We need the outer frame for one side of a tracked tug. It ties together the outer ends of the roller axles and guides the two plates that hold the wheels.

Datum: tug's middle at axle height; x along, y up.
- M8 bolts: roller axles at x = 0, ±60, ±120, y = -38.3; ties at x = ±120, y = 0. A key must pass at x = ±60, y = 0.
- A square tube of 12.7, corners 2.5, turns at the origin.
- Wheel plates, 45 high and 4.76 thick, slide along x on the outer side, centred on y = 0.
- M4 screws: a cover at x = ±97.5, y = ±41; belt guides at x = ±120.5 and ±133.5, y = 43.

It lies inside the belt, which leaves 108 of height. Discs of radius 62 turn on axles at x = ±200, which shift by 2. Measured outward from the tug's middle, the roller axles end at 199.5, the discs at 207.3 and the tubes round the tie bolts at 208.5; the wheel plates begin at 211.5. It carries about 0.8 kN downwards, in mud and rain. 2,000 a year.

The section is the same from end to end, and 2,000 a year use about 550 m of it, so it is extruded in 6063-T6, sawn, drilled and anodised.

It is a hat. The crown is a web 3 thick that carries the wheel plates. Ribs stand 3 above it, 45.4 apart, and leave a plate 0.2 on each side, so it slides but cannot tilt. The flanges below are 5 thick, which gives the M4 screws seven turns of thread without nuts.

At 100 high it clears the belt by 4 above and below. It is 276 long. With the axles drawn in by 2, the discs still pass the ribs' ends by about 2.3; between the ribs the raised web lies outside them.

All M8 bolts and the key pass holes of 8.4. The square tube measures 15.9 over its rounded corners and turns in a hole of 16.5.

The part in CadQuery (millimetres):

```python
"""Side frame: x along the tug, y up from the axles, z outward from the flanges' outer face.

In the names of the sizes, X is across the tug from its middle, Y along it, and Z up from the ground.
"""

import cadquery as cq

AXLE_Z = 70
WHEEL_R = 54
BOLT_PITCH = 60
BOLT_YS = [k * BOLT_PITCH for k in range(-2, 3)]
TIE_Y = BOLT_YS[-1]
CAM_TUBE_HOLE = 16.5
FRAME_L, FRAME_H = 276, 100
FRAME_X, FRAME_T = 204.5, 5  # outer face of the flanges
FRAME_WEB_X, FRAME_WEB_T = 211.5, 3
FRAME_RIB_T, FRAME_RIB_H, FRAME_HOLE = 3.8, 3, 8.4
AXLE_PLATE_W = 45
ROLLER_D = 32
ROLLER_SINK = 0.3  # into the rubber
ROLLER_Z = AXLE_Z - WHEEL_R + ROLLER_D / 2 - ROLLER_SINK
TAB_Y = 127
TAB_SCREW_Z, TAB_SCREW_PITCH = 113, 13
COVER_SCREW_Y = 97.5
COVER_SCREW_DZ = 41
SIDES = (1, -1)


def figure(points):
    """A polygon; a third number rounds that corner."""
    flat = cq.Sketch().polygon([p[:2] for p in points + points[:1]])
    for p in points:
        if len(p) > 2:
            corner = cq.selectors.NearestToPointSelector((p[0], p[1], 0))
            flat = flat.vertices(corner).fillet(p[2]).reset()
    return flat


def both_sides(half):
    """Completes an outline whose right half is given."""
    return half + [(-p[0], *p[1:]) for p in reversed(half)]


COVER_SCREWS = [(e * COVER_SCREW_Y, s * COVER_SCREW_DZ) for e in SIDES for s in SIDES]
TAB_SCREWS = [(e * TAB_Y + s * TAB_SCREW_PITCH / 2, TAB_SCREW_Z - AXLE_Z) for e in SIDES for s in SIDES]
ROLLER_BOLTS = [(y, ROLLER_Z - AXLE_Z) for y in BOLT_YS]
TIE_BOLTS = [(e * TIE_Y, 0) for e in SIDES]
KEY_HOLES = [(e * (TIE_Y - BOLT_PITCH), 0) for e in SIDES]  # a long key passes here to bolts further in, which are loosened while the belt is tensioned


def frame_section():
    """A hat whose crown is a channel for the axle plates; 0 is the flanges' outer face."""
    channel, web = AXLE_PLATE_W / 2 + 0.2, FRAME_WEB_X - FRAME_X
    rib = channel + FRAME_RIB_T
    outside = [(channel, web), (channel, web + FRAME_RIB_H, 0.5), (rib, web + FRAME_RIB_H, 0.5), (rib, 0, 0.5), (FRAME_H / 2, 0, 0.8),
               (FRAME_H / 2, -FRAME_T, 0.8), (channel, -FRAME_T, 1.5), (channel, web - FRAME_WEB_T, 1)]
    return figure(both_sides(outside))


frame = (
    cq.Workplane("YZ")
    .placeSketch(frame_section())
    .extrude(FRAME_L / 2, both=True)
    .copyWorkplane(cq.Workplane("XY"))
    .pushPoints(ROLLER_BOLTS + TIE_BOLTS + KEY_HOLES)
    .circle(FRAME_HOLE / 2)
    .cutThruAll()
    .pushPoints([(0, 0)])
    .circle(CAM_TUBE_HOLE / 2)
    .cutThruAll()
    .pushPoints(COVER_SCREWS + TAB_SCREWS)
    .circle(2)  # M4
    .cutThruAll()
)

result = frame
```
